When a mould carrier's lid shuts, its adjustable foot lands on a rubber-like buffer beside the front post. Design the bracket that holds this buffer.

Use the buffer's axis as datum. The post's flat steel side is 27 mm away and runs from 20 mm behind the axis to 40 mm in front. The buffer is 44 mm in diameter, with an M8 stud 10 mm long, and its base must lie level with the post's top. A triangular gusset, 10 mm thick and 45 mm long, supports the bracket from below; its nearer face is 8 mm behind the axis.

The foot presses down with up to 2.1 kN, from the weight of the lid with its mould half and from its air cylinder together, 40,000 times a year. Each of the two posts gets a bracket, though only one carries a buffer, so 240 a year.

A flat plate welded to the post is enough: 40 x 58 x 10 mm in S235, laser cut. It starts flush with the post's rear edge, and the buffer's axis lies on its middle line. The 44 mm buffer overhangs by 2 mm on each side.

Without counting on the gusset, the load bends the plate at the post with 2,100 x 27 = 57 N m. The section modulus is 667 mm³, so the stress is 85 MPa.

Ten millimetres also gives the M8 stud its full thread, and no nut is needed beside the gusset. The hole is tapped after welding. The two free corners have a 5 mm radius. The outline is symmetrical, so one piece suits both posts.

The part in build123d (millimetres):

```python
"""Stop tab. The origin is the buffer's stud; the post stands at +y."""

from build123d import *

BASE_L = 600
BACKING_T = 8
POST_W = 60
POST_X = BASE_L / 2 + BACKING_T + POST_W / 2
CATCH_Y = 170
CATCH_CHEEK_T = 15
CATCH_GAP = 32
TAB_L = 58
TAB_T = 10
STOP_X, STOP_Y = 328, 112
BUFFER_STUD = 8

post = CATCH_Y - CATCH_GAP / 2 - CATCH_CHEEK_T - STOP_Y
half = STOP_X - (POST_X - POST_W / 2)
with BuildPart() as tab:
    with BuildSketch() as outline:
        with Locations((0, post)):
            Rectangle(2 * half, TAB_L, align=(Align.CENTER, Align.MAX))
        fillet(outline.vertices().group_by(Axis.Y)[0], 5)
        Circle(BUFFER_STUD / 2, mode=Mode.SUBTRACT)  # M8
    extrude(amount=TAB_T)

result = tab.part
```
